An outdoor electronics box on a track trolley needs its cover. The box's rim is 168 × 140 mm with 4 mm corner radii, and has M3 threaded inserts at (±78, ±64) from its centre. A foam gasket, 4 mm wide and 3 mm thick, runs just inside the rim, turns inward round the 12 mm square corner pillars that hold the inserts, and must be pressed down to 2 mm all the way round, until the cover meets a 1.5 mm lip. Between the screws the gasket pushes back along spans of up to 156 mm. The box is opened now and then for service, with a hex key, and three covers are made a year.

The cover has one real task: to stay flat between four corner screws while the foam pushes outward. If it bows, the gasket opens in the middle of the long side, 78 mm from the nearest screw.

So I choose thickness over shape. A flat 3.04 mm aluminium plate is about eight times as stiff as one of 1.52 mm, and needs no flanges or ribs. It is laser-cut to the box's own outline, 168 × 140 mm with 4 mm corners, so that nothing catches, and tumbled to take the edges off.

Four 3.4 mm holes match the inserts and leave 0.2 mm all round the screws for the spread of a printed box. The gasket runs inside them, so they need no seals of their own.

The part in CadQuery (millimetres):

```python
"""Box lid."""

import cadquery as cq

THICK_SHEET = 3.04
CLEAR = {3: 3.4, 4: 4.5, 5: 5.5, 6: 6.6, 8: 9}
BOX_W = 168
BOX_H = 140
BOX_CORNER = 4
PILLAR = 12
PILLARS = [(x * (BOX_W - PILLAR) / 2, y * (BOX_H - PILLAR) / 2) for x in (-1, 1) for y in (-1, 1)]

lid = (
    cq.Workplane("XY")
    .rect(BOX_W, BOX_H)
    .extrude(THICK_SHEET)
    .edges("|Z")
    .fillet(BOX_CORNER)
    .faces(">Z")
    .workplane(origin=(0, 0, THICK_SHEET))
    .pushPoints(PILLARS)
    .hole(CLEAR[3])
)

result = lid
```
